Two air channels in a cast cover are closed by a steel plate; this part makes that joint tight. 5,000 a year, fitted dry.

Datum: centre line for x, mounting face for y. Channel one runs (-24.5, 32), (-19.5, 25.5), (17, 25.5). Channel two runs (24.5, 32), (24, 15), (19.5, 10.5), (-17, 10.5). Both are at most 4.4 mm wide, and their bends are rounded at 4.4 mm. The plate has a 3 mm hole over each end of each channel.

The plate stands on two 6.4 mm posts at (±16.5, 18), which hold the gap at 1.4 mm. Cylinder air can creep down past the screws in those posts. One channel may hold 10 bar while the other is empty. The recess wall lies 2.7 mm outside 21 mm circles round the posts and 3 mm circles at (±24.5, 32); between the posts it spans y 5.8 to 30.2. Oil mist and water are present.

Each channel needs its own closed line of rubber, and so does each post, because cylinder air arrives there past the screws. One NBR moulding carries all four lines. It fills the recess outline and drops over the posts, which keeps it in place. It also fits face down, so the fitter must see that its holes lie over the channels' ends.

The beads are 1.8 mm thick in a 1.4 mm gap, a squeeze of 22%, and 1.4 mm wide. Round the channels they leave 4.8 mm free inside, so they land on metal beside the 4.4 mm opening. Round the posts they start at 7.2 mm diameter.

The web between them is 1 mm thick and isn't squeezed. It continues across the channels, where the same air stands on both its faces and so doesn't load it, and is open only at the four air holes, 4.2 mm wide, and at the posts. Where beads run together the corners are rounded by 0.4 mm.

The model, in CadQuery:

```python
"""Passage seal. A bead runs round each crossing and each post."""

from math import acos, atan2, cos, hypot, sin
import cadquery as cq

BORE_D, BORE_Y, BORE_Z = 21, 16.5, 18
PORT_Y = 24.5
PORT_Z = 32
GALLERY_D = 3  # the plate's air holes
BORES = [(side * BORE_Y, BORE_Z) for side in (-1, 1)]
PORTS = [(side * PORT_Y, PORT_Z) for side in (-1, 1)]
GASKET_T = 1.8
GASKET_WEB, GASKET_LAND, GASKET_PLAY = 1, 2.5, 0.2  # the web carries and backs the beads, and isn't squeezed
GASKET_MARGIN, BEAD_MARGIN = 0.6, 0.9  # from an air hole to the web's edge, and to its bead
BEAD_W = 1.4
BEAD_R = 0.6
BEAD_BLEND_R = 0.4
BRIDGE_H = 24  # of plate and seal between the posts
PLATE_POST_D = 6.4
CROSSING_W = 4.4
CROSSINGS = [[PORTS[0], (-19.5, 25.5), (17, 25.5)], [PORTS[1], (24, 15), (19.5, 10.5), (-17, 10.5)]]  # the channels' centre lines
CROSSING_ENDS = [path[end] for path in CROSSINGS for end in (0, -1)]


def teardrop(margin):
    """The outline that runs round the 21 mm circle at one post and its 3 mm circle, margin away from both."""
    big_r, small_r = BORE_D / 2 + margin, GALLERY_D / 2 + margin
    dx, dy = PORT_Y - BORE_Y, PORT_Z - BORE_Z
    way = atan2(dy, dx)
    spread = acos((big_r - small_r) / hypot(dx, dy))

    def big(angle):
        return BORE_Y + big_r * cos(angle), BORE_Z + big_r * sin(angle)

    def small(angle):
        return PORT_Y + small_r * cos(angle), PORT_Z + small_r * sin(angle)

    left, right = way + spread, way - spread
    return (
        cq.Workplane("XY", origin=(0, 0, -GASKET_WEB / 2))
        .moveTo(*big(left))
        .threePointArc((2 * BORE_Y - big(way)[0], 2 * BORE_Z - big(way)[1]), big(right))
        .lineTo(*small(right))
        .threePointArc(small(way), small(left))
        .close()
        .extrude(GASKET_WEB)
    )


def plate_outline():
    """Both teardrops and the bridge between them."""
    drop = teardrop(GASKET_LAND)
    return (
        cq.Workplane("XY", origin=(0, BORE_Z, 0))
        .box(2 * BORE_Y, BRIDGE_H, GASKET_WEB)
        .union(drop)
        .union(drop.mirror("YZ"))
        .edges("|Z")
        .filter(lambda e: abs(abs(e.Center().y - BORE_Z) - BRIDGE_H / 2) < 0.001)
        .fillet(GASKET_LAND)
    )


def channel(points, width, bend_r=CROSSING_W):
    path = cq.Wire.makePolygon([cq.Vector(x, y, -GASKET_T / 2) for x, y in points]).fillet(bend_r)
    return cq.Workplane("XY").add(path.offset2D(width / 2)).toPending().extrude(GASKET_T)


def sharp_corners(beads):
    """Where two beads run into each other."""
    ends = [(edge.positionAt(end), edge.tangentAt(end)) for edge in beads.faces(">Z").edges().vals() for end in (0, 1)]

    def sharp(corner):
        c = corner.Center()
        first, second = [way for point, way in ends if hypot(point.x - c.x, point.y - c.y) < 0.0001]
        return first.cross(second).Length > 0.01

    return beads.edges("|Z").filter(sharp)


inside_d, ring_r = GALLERY_D + 2 * BEAD_MARGIN, PLATE_POST_D / 2 + 2 * GASKET_PLAY
insides, outsides = ([channel(path, width) for path in CROSSINGS] for width in (inside_d, inside_d + 2 * BEAD_W))

web_holes = (
    cq.Workplane("XY", origin=(0, 0, -GASKET_WEB))
    .pushPoints(CROSSING_ENDS)
    .circle(GALLERY_D / 2 + GASKET_MARGIN)
    .extrude(2 * GASKET_WEB)
)
post_holes = (
    cq.Workplane("XY", origin=(0, 0, -GASKET_WEB))
    .pushPoints(BORES)
    .circle(PLATE_POST_D / 2 + GASKET_PLAY)
    .extrude(2 * GASKET_WEB)
)
web = plate_outline().cut(web_holes).cut(post_holes)

# rounded beads on both faces of the web; its middle lies at z = 0
level = cq.Workplane("XY", origin=(0, 0, -GASKET_T / 2))
rings = level.pushPoints(BORES).circle(ring_r + BEAD_W).extrude(GASKET_T)
ring_holes = (
    cq.Workplane("XY", origin=(0, 0, -GASKET_T))
    .pushPoints(BORES)
    .circle(ring_r)
    .extrude(2 * GASKET_T)
)
beads = outsides[0].union(outsides[1]).union(rings).cut(ring_holes)
for inside in insides:
    beads = beads.cut(inside)
beads = sharp_corners(beads).fillet(BEAD_BLEND_R)
beads = beads.faces("|Z").edges().fillet(BEAD_R)

result = beads.union(web)
```
